A gear reducer has to be mounted so that its pinion can be set to a rack; a gantry loader has four such drives, which makes 120 a year. From the reducer's axis, its 80 mm square face has a 70 mm pilot, 18 mm long, and four M6 threads on a 90 mm circle. The machine's plate has a 78 mm hole and four M6 threads, 28 mm to each side and 55 mm toward and away from the rack. The drive must shift 2 mm either way along that longer direction, then stay put under 2.1 kN along the rack and 0.8 kN away from it. Oil mist surrounds it.

Two sets of screws must not get in each other's way. The reducer's four go in from below with heads sunk 6.5 mm, so the plate slides flat on the machine. The four that clamp it stand outside the reducer's flange, where a key reaches them from above. This gives an 86 x 130 plate.

The clamping holes are slots, 4 mm between centres, for the 2 mm either way. The 78 mm hole below leaves the pilot 4 mm all round, so it doesn't limit the shift. Oil mist creeps under the plate, so friction is taken as 0.1: four M6 screws at about 9 kN hold 3.6 kN, or 0.9 kN each. The combined force of 2.3 kN puts 0.57 kN on each. The 2.1 kN along the rack acts at the smaller pinion's radius of 19.1 mm, so it also twists the plate with 40 N m, which adds at most 0.16 kN to a screw, 62 mm from the axis; the larger pinion pushes less and twists less. That makes 0.73 kN, and the plate stays put.

It is milled from S235 flat, 10 thick, which leaves 3.5 mm under the sunk heads. The 70 mm bore is cut in the same set-up as the reducer's face, so axis and face stay square.

CAD program (CadQuery, mm):

```python
"""Reducer plate 80."""

import math
import cadquery as cq

PILOT = 70
CIRCLE = 90
PLATE = (86, 130)
SLOTS = (56, 110)
CLEAR = 6.6
SINK = (11, 6.5)
MOUNT_T = 10
MOUNT_SLOT = 4


def make_reducer_plate():
    """Its slots let the pinion be set to the rack."""
    pitch = CIRCLE / math.sqrt(2)
    return (
        cq.Workplane("XY")
        .rect(*PLATE)
        .extrude(MOUNT_T)
        .edges("|Z")
        .fillet(4)
        .faces(">Z")
        .workplane(origin=(0, 0, 0))
        .hole(PILOT)
        .faces(">Z")
        .edges(cq.selectors.RadiusNthSelector(-1))
        .chamfer(0.5)
        .faces(">Z")
        .workplane(origin=(0, 0, 0))
        .rarray(*SLOTS, 2, 2)
        .slot2D(MOUNT_SLOT + CLEAR, CLEAR, 90)
        .cutThruAll()
        .faces("<Z")
        .workplane(origin=(0, 0, 0))
        .rarray(pitch, pitch, 2, 2)
        .cboreHole(CLEAR, *SINK)
    )


result = make_reducer_plate()
```
